A sprung pin locks a boom's hinge. Its bore opens on a flat of the hinge's fork, and this part closes that bore.

Take the bore's centre as datum, with x along the flat:
- Flat: x = -16 to 12 mm, 18 mm wide. Bore: 12 mm.
- Two M2 threads in the flat at x = -11, y = ±4 mm.
- The latch spring, 6.5 mm outside, pushes outward on the part with up to 4.4 N.
- The pin's M3 stem passes out through the centre and moves 8 mm. To unlock the hinge on the ground, a nut 5.5 mm across flats is run down the stem against the outside of the part and draws the pin up.
- Non-magnetic, in vacuum. Six a year.

A flat plate does all of this, so I cut it by laser from 2 mm grade 2 titanium, with no bends. It is 23 x 14 mm with 3 mm corners and runs from x = -15 to 8, which covers the 12 mm bore and stays on the flat.

Both screws are at one end, where the threads are. That is enough for the spring: 4.4 N at 11 mm is 48 N mm, or about 8 MPa in the 2 mm plate across the two screw holes. The jacking nut pushes the other way, onto the flat, so the rim of the bore supports the plate and the screws carry none of it.

The centre hole is 3.4 mm. The M3 stem slides freely in it, while the spring and the 5.5 mm nut still have metal to bear on. The screw holes are 2.2 mm.

The model, in CadQuery:

```python
"""Latch cap."""

import cadquery as cq

STEM_D = 3
LATCH_CAP_X, LATCH_CAP_W, LATCH_CAP_T, LATCH_CAP_R, LATCH_CAP_SCREWS = (-15, 8), 14, 2, 3, ((-11, -4), (-11, 4))
CLEARANCE = {1.6: 1.8, 2: 2.2, 2.5: 2.9, 3: 3.4, 4: 4.5, 5: 5.5, 6: 6.6, 8: 9}

cap = (
    cq.Workplane("XY")
    .center(sum(LATCH_CAP_X) / 2, 0)
    .rect(LATCH_CAP_X[1] - LATCH_CAP_X[0], LATCH_CAP_W)
    .extrude(LATCH_CAP_T)
    .edges("|Z")
    .fillet(LATCH_CAP_R)
)
stem_hole = cq.Workplane("XY").circle(CLEARANCE[STEM_D] / 2).extrude(LATCH_CAP_T)
screw_holes = (
    cq.Workplane("XY")
    .pushPoints(LATCH_CAP_SCREWS)
    .circle(CLEARANCE[2] / 2)
    .extrude(LATCH_CAP_T)
)

result = cap.cut(stem_hole).cut(screw_holes)
```
